This is the left end wall of an instrument's lifting hood; 150 are needed a year. Measure from the pivot axis, y to the back and z up. A 14 mm pin passes there. Two friction linings, 28 mm across and 2 mm thick, pinch the wall with 1,110 N, and the outer one must lie sunk together with a 2 mm washer of the same diameter. Three crossbars butt on the inner face, with M5 threads at (-480, -364), (-477, 30) and (-58, 33); their outer faces reach y -486 and z 39 and must be covered. A gas spring's bracket pushes with 140 N through M4 screws at y -348 and -312, z -34. A bought pull handle, its cup 56 x 104 mm, snaps into a 10 mm panel at (-413, -309), long side upright. The wall must lap the case's sloping edge, from (-260, -306) to (-47, 28), by at least 30 mm.

The handle's catches call for a 10 mm panel, so I rout the wall from 10 mm black ABS sheet. It needs no mould and no paint. The outline stands 4 mm beyond the bars at front and top, and its lower edge runs roughly parallel to the case's slope, over 50 mm behind it. Corners are rounded 20 to 36 mm, and both faces get a 1.5 mm chamfer because hands hold this edge.

The pivot hole is 14.2 mm. Round it, a recess 28.5 mm wide and 4 mm deep in the outer face takes lining and washer, and leaves 6 mm of wall. The linings press on 455 mm², so 1,110 N gives 2.4 MPa, low enough for ABS under lasting load. The handle's opening has 0.4 mm of play. Bar and bracket screws get plain clearance holes of 5.5 and 4.5 mm.

The model, in build123d:

```python
"""Hood side."""

from build123d import *

AX, AY, AZ = Vector(1, 0, 0), Vector(0, 1, 0), Vector(0, 0, 1)
LEFT, RIGHT = SIDES = (-1, 1)
CUT = Mode.SUBTRACT
CLEARANCE = {2: 2.4, 2.5: 2.9, 3: 3.4, 4: 4.5, 5: 5.5}


def mid(span):
    return (span[0] + span[1]) / 2


def size(span):
    return span[1] - span[0]


def around(centre, width):
    return (centre - width / 2, centre + width / 2)


def grid(xs, ys, zs):
    xs, ys, zs = ([v] if isinstance(v, (int, float)) else v for v in (xs, ys, zs))
    return [(x, y, z) for x in xs for y in ys for z in zs]


def seat(point, up=AZ, along=None):
    """The place of a piece whose z axis points up and whose x axis points along."""
    return Plane(point, x_dir=along or (AY if abs(up.X) > 0.9 else AX), z_dir=up).location


HOOD_T = 10
HOOD_EDGE = 1.5
HOOD_OUTLINE = [(-490, 43, 22), (-490, -404, 24), (-222, -404, 28), (-216, -337, 30), (-43, -77, 20), (39, -20, 36), (39, 43, 36)]  # y, z, radius
BAR_ENDS = [(-480, -364), (-477, 30), (-58, 33)]
HANDLE_Y = -413
HANDLE_Z = -309
HANDLE_CUP = (56, 104, 24)
PIVOT_D = 14
PIVOT_RECESS = (28.5, 4)
STRUT_TOP = (-330, -34)
STRUT_PITCH = 36


def sketch_plane(way, at):
    return Plane(way * at, x_dir=AY if way == AX else AX, z_dir=way)


def block(x, y, z, mode=Mode.ADD, r=0, along=AZ):
    """Extrudes the rectangle between two spans along the third; r rounds its corners."""
    across, up, depth = (y, z, x) if along == AX else (x, (-z[1], -z[0]), y) if along == AY else (x, y, z)
    with BuildSketch(sketch_plane(along, depth[0])) as outline:
        with Locations((mid(across), mid(up))):
            if 2 * r >= min(size(across), size(up)):
                SlotOverall(max(size(across), size(up)), 2 * r, rotation=90 * (size(up) > size(across)))
            elif r:
                RectangleRounded(size(across), size(up), r)
            else:
                Rectangle(size(across), size(up))
    extrude(outline.sketch, size(depth), dir=along, mode=mode)


def prism(corners, along, span, mode=Mode.ADD):
    """Extrudes an outline in the two other axes; a corner's third number rounds it."""
    flip = -1 if along == AY else 1
    with BuildSketch() as outline:
        Polygon(*[(c[0], flip * c[1]) for c in corners], align=None)
        for u, v, r in (c for c in corners if len(c) > 2):
            fillet(outline.vertices().sort_by_distance((u, flip * v, 0))[0], r)
    extrude(sketch_plane(along, span[0]) * outline.sketch, size(span), dir=along, mode=mode)


def rods(d, points, way, length, mode=Mode.ADD):
    with Locations([seat(p, way) for p in points]):
        Cylinder(d / 2, length, align=(Align.CENTER, Align.CENTER, Align.MIN), mode=mode)


def drill(d, points, way, depth):
    rods(d, points, way, depth, CUT)


side = LEFT

with BuildPart() as part:
    prism(HOOD_OUTLINE, AX, (0, HOOD_T))
    chamfer(part.faces().filter_by(Axis.X).edges(), HOOD_EDGE)
    block((0, HOOD_T), around(HANDLE_Y, HANDLE_CUP[0] + 0.4), around(HANDLE_Z, HANDLE_CUP[1] + 0.4), CUT, r=6, along=AX)
    drill(PIVOT_D + 0.2, [(0, 0, 0)], AX, HOOD_T)
    drill(CLEARANCE[5], [(0, y, z) for y, z in BAR_ENDS], AX, HOOD_T)
    drill(CLEARANCE[4], grid(0, around(STRUT_TOP[0], STRUT_PITCH), STRUT_TOP[1]), AX, HOOD_T)
    drill(PIVOT_RECESS[0], [(HOOD_T * (side > 0), 0, 0)], -AX * side, PIVOT_RECESS[1])

result = part.part
```
